A leaning ring under an exercise seat is bolted down onto three upright posts. This part tops each post, between a slim spacer and the ring. Heights are from the spacer's upper end, on the post's axis.

- Spacer below: 18 mm outside, 8.4 mm bore. The post under it is 30 mm in diameter, and its top is at −14 mm on one post and −19 mm on the others.
- Ring above: a plumb socket 24 mm across with its level floor at +24 mm. The ring's underside is 1.5 mm below that floor on average, and slopes by 1.9 degrees.
- One M8 screw passes down through ring, this part and spacer into the post.
- Load: 2.9 kN down or 1.6 kN up, changing slowly.
- The same part must fit all three posts. 15 a year.

The ring slopes and the post does not, so the two may touch only on the socket's level floor. A spigot of 23.9 mm stands 3 mm high and enters the socket by about 1.5 mm. The shoulder below it therefore stays about 1 mm clear of the sloping underside even at its rim.

The lower face has a seat 18.1 mm wide and 2 mm deep, which centres the head on the spacer. That makes the head 26 mm long overall. The 8.4 mm bore lines up with the spacer's and guides the M8 screw.

The smallest contact is the spacer's end, about 174 mm² inside its chamfers. There 2.9 kN gives 17 MPa before the screw's preload, which is easy for 6061-T6. The head is turned from 30 mm bar to match the post: spigot and bore first, then the spacer's seat from the other end.

The model, in CadQuery:

```python
"""Post head. Its lower face lies on z = 0, so the spacer's upper end is at z = 2."""

import cadquery as cq

PILOT_PLAY = 0.1
PILOT_H = 2
POST_D = 30
SPACER_D = 18
POST_HEAD_L, POST_SPIGOT_D, POST_SPIGOT_L, POST_BORE = 26, 24, 3, 8.4


def recess(body, d, depth, face, edge=0.5):
    """A flat-bottomed seat with a lead-in, in the middle of the face."""
    body = body.faces(face).workplane(origin=(0, 0, 0)).hole(d, depth)
    return body.faces(face).edges(cq.selectors.RadiusNthSelector(0)).chamfer(edge)


def turned(profile):
    """Revolves an outline of (radius, z) about z."""
    return cq.Workplane("XZ").polyline(profile).close().revolve(360, (0, 0), (0, 1))


r, spigot, shoulder = POST_D / 2, (POST_SPIGOT_D - PILOT_PLAY) / 2, POST_HEAD_L - POST_SPIGOT_L
part = turned([(0, 0), (r - 1, 0), (r, 1), (r, shoulder - 0.5), (r - 0.5, shoulder), (spigot, shoulder), (spigot, POST_HEAD_L - 0.5), (spigot - 0.5, POST_HEAD_L), (0, POST_HEAD_L)])
part = part.faces(">Z").workplane(origin=(0, 0, 0)).hole(POST_BORE)
part = recess(part, SPACER_D + PILOT_PLAY, PILOT_H, "<Z")

result = part
```
